- Front half of a round furnace's case. Angles are from straight ahead, heights from mid-height.
- End plates: 722 mm apart; the upper one rests on other parts. Posts on both, 15 mm from the plates, have M4 threads at 0° and ±88°, facing outward at 185.7 mm radius.
- Heater rods in 8 mm ceramic beads stick out to 207 mm radius at 0° and ±90°, up to 302 mm above and below. The rods go in before the case.
- Thermocouples, 3 mm thick with 7.5 mm collars that seat on the case, enter at ±45°, on 25.4 mm zone heights. One more stands 8 mm beside the right-hand line, toward the front, 12.7 mm below mid-height.
- Guard ribs: M5 screws at ±12° and ±78°, ±327.5 mm high. Connector rails: tapping screws at ±50°, at mid-height and ±316 mm. Two M5 earth studs, 20° to the right and 70° to the left, 302 mm below mid-height.
- Someone may push a guard sideways with 500 N, at 230 mm radius.
- Around 100 °C. 12 a year.

The side rods decide where the case divides. A half pushed on from the front can pass them only if its edges lie in line with them. So it spans 180°, and each edge has half of a 16 × 620 mm slot, open to the side. A full slot serves the front rods. The 8 mm beads keep 4 mm of air on each side.

I laser-cut all openings in flat 1.2 mm stainless steel 304, then roll it to 187 mm outside radius and polish it. It stays bright at 100 °C without paint. At 721.5 mm high it clears the upper plate by 0.5 mm.

Six M4 screws hold it. A 500 N push gives 115 N m, or about 50 N on each of the twelve screws of both halves, and the push itself adds about 40 N: some 90 N in all. Near one end it falls mostly on six screws, with up to 190 N on each; an M4 bears over 2 kN.

The thermocouple holes are 6 mm: wide enough for a 3 mm sheath to follow small height errors in the insulation, narrow enough to stop its collar. Both lines have holes at all 24 zone heights. Eight 6.4 mm holes take pressed-in M5 nuts, since 1.2 mm is too thin for a thread.

The model, in build123d:

```python
"""Front shell. The origin lies on the furnace's axis at mid-height. Angles run anticlockwise from the right, seen from above: straight ahead (-Y) is 270 degrees."""

from build123d import *

M3 = 3
M4 = 4
M5 = 5
M6 = 6
M8 = 8
M10 = 10
M12 = 12
M16 = 16
M25 = 25
CLEAR = {M3: 3.4, M4: 4.5, M5: 5.5, M6: 6.6, M8: 9, M10: 11, M12: 12.2, M16: 16.2, M25: 25.2}  # holes for screws, lamps and glands
PILOT = 3.3  # for tapping screws
CLINCH_SHANK = 6.4
AXIS_Y, FURNACE_Z = -208, 1495  # the bore's axis, and the middle of the heated length
ZONES, ZONE = 24, 25.4
HEATED = ZONES * ZONE
ZONE_ZS = [(k + 0.5) * ZONE - HEATED / 2 for k in range(ZONES)]
SHELL_R, SHELL_T, SHELL_H, SEAM_ANGLE = 187, 1.2, 722, 0.05
SHELL_GAP = 0.5  # the shell stands on the lower plate and ends so far under the upper one, which seats on the tie rods
SHELL_SCREW_Z, SHELL_SCREW_ASIDE = 15, 2  # each half is screwed at both ends, in its middle and so many degrees from its seams
CLEAT_R = 180.7
LEAD_SLOT = (16, 620, 4)  # openings for the lead rods
PLATE_T = 5
FURNACE_H = SHELL_H + 2 * PLATE_T
GUARD_H = 670
RIB_T = 15
RIB_SCREW_ANGLE = 12
RIB_GRIP = 20
RIB_Z = (GUARD_H - RIB_T) / 2
SHELL_STUD_ANGLE, SHELL_STUD_Z = 20, -302  # an earth stud behind each guard
RAIL_T = 1.5
RAIL_FOOT_ANGLE = 5
RAIL_SCREW_ZS = (-316, 0, 316)
RAIL_HANDS = {45: 1, 135: -1, 225: -1, 315: 1}  # each rail's angle, and the side of its thermocouples on which it stands
PROBE_HOLE = 6
PLUG_R = 207
PLUG_T = 8
LIMIT_ZONE = 11  # beside its probe the limit controller has one of its own
UP = (0, 0, 1)
RIGHT = (1, 0, 0)
REAR = (0, 1, 0)
HIGH = (Align.CENTER, Align.CENTER, Align.MAX)
BOTH = (-1, 1)


def seat(point, way, across=None):
    """A place whose z axis points along way: a screw's head bears here, and its shank runs the other way."""
    return Plane(origin=point, x_dir=across, z_dir=way).location


def raised(places, height):
    return [place * Pos(0, 0, height) for place in places]


def radial(angle, r, z):
    """A place on the furnace that faces outward."""
    return FURNACE_AT * Rot(0, 0, angle) * seat((r, 0, z), RIGHT, REAR)


FURNACE_AT = Pos(0, AXIS_Y, FURNACE_Z)
QUARTERS = (0, 90, 180, 270)
PLATE_AT = raised([FURNACE_AT, FURNACE_AT * Rot(0, 180, 0)], -FURNACE_H / 2)
CLEAT_AT = [plate * Rot(0, 0, seam + a) * Pos(CLEAT_R, 0, PLATE_T) for plate in PLATE_AT for seam in QUARTERS[::2] for a in (-SHELL_SCREW_ASIDE, SHELL_SCREW_ASIDE, 90)]
SHELL_SCREWS = [place * seat((SHELL_R - CLEAT_R, 0, SHELL_SCREW_Z), RIGHT) for place in CLEAT_AT]
RIB_SCREWS = sorted((radial(a + b * RIB_SCREW_ANGLE, SHELL_R + RIB_GRIP, s * RIB_Z) for a in QUARTERS for b in BOTH for s in BOTH), key=lambda p: p.position.Y > AXIS_Y)
SHELL_STUDS = sorted((radial(a + SHELL_STUD_ANGLE, SHELL_R - SHELL_T, SHELL_STUD_Z) * Rot(0, 0, 180) for a in QUARTERS), key=lambda p: p.position.Y > AXIS_Y)
RAIL_AT = [FURNACE_AT * Rot(0, 0, a) * Rot(90 - 90 * hand, 0, 0) for a, hand in RAIL_HANDS.items()]
RAIL_SCREWS = [radial(a + hand * RAIL_FOOT_ANGLE, SHELL_R + RAIL_T, z) for a, hand in RAIL_HANDS.items() for z in RAIL_SCREW_ZS]
PROBE_AT = [Pos(0, 0, z) * RAIL_AT[k % 4] * Pos(PLUG_R, 0, 0) for k, z in enumerate(ZONE_ZS)]
PLUG_AT = PROBE_AT + [PROBE_AT[LIMIT_ZONE] * Pos(0, -PLUG_T, 0)]  # the last is the limit controller's


def drill(places, d, depth, origin=Location()):
    """Holes from the screws' seats, in the piece that stands at origin."""
    with Locations(*[origin.inverse() * place for place in places]):
        Cylinder(d / 2, depth, align=HIGH, mode=Mode.SUBTRACT)


def sector(r0, r1, a0, a1):
    with BuildSketch() as sketch:
        with BuildLine():
            inner, outer = [ThreePointArc(*[Vector(r, 0).rotate(Axis.Z, a) for a in (a0, (a0 + a1) / 2, a1)]) for r in (r0, r1)]
            Line(inner @ 0, outer @ 0)
            Line(inner @ 1, outer @ 1)
        make_face()
    return sketch.sketch


start = 180

with BuildPart() as shell:
    extrude(Pos(0, 0, -SHELL_H / 2) * sector(SHELL_R - SHELL_T, SHELL_R, start + SEAM_ANGLE, start + 180 - SEAM_ANGLE), SHELL_H - SHELL_GAP, dir=UP)
    with BuildSketch(*[Plane.YZ.rotated((0, 0, start + a)).offset(SHELL_R) for a in QUARTERS[:3]]):
        RectangleRounded(*LEAD_SLOT)
    extrude(amount=-4 * SHELL_T, mode=Mode.SUBTRACT)
    drill([radial(start + a, SHELL_R, z) for a in (45, 135) for z in ZONE_ZS], PROBE_HOLE, 2 * SHELL_T, FURNACE_AT)
    drill([PLUG_AT[-1] * seat((SHELL_R - PLUG_R, 0, 0), RIGHT)], PROBE_HOLE, 2 * SHELL_T, FURNACE_AT)
    drill(SHELL_SCREWS, CLEAR[M4], 2 * SHELL_T, FURNACE_AT)
    drill(raised(SHELL_STUDS, SHELL_T), M5, 2 * SHELL_T, FURNACE_AT)
    drill(RIB_SCREWS, CLINCH_SHANK, RIB_GRIP + 2 * SHELL_T, FURNACE_AT)
    drill(RAIL_SCREWS, PILOT, RAIL_T + 2 * SHELL_T, FURNACE_AT)

result = shell.part
```
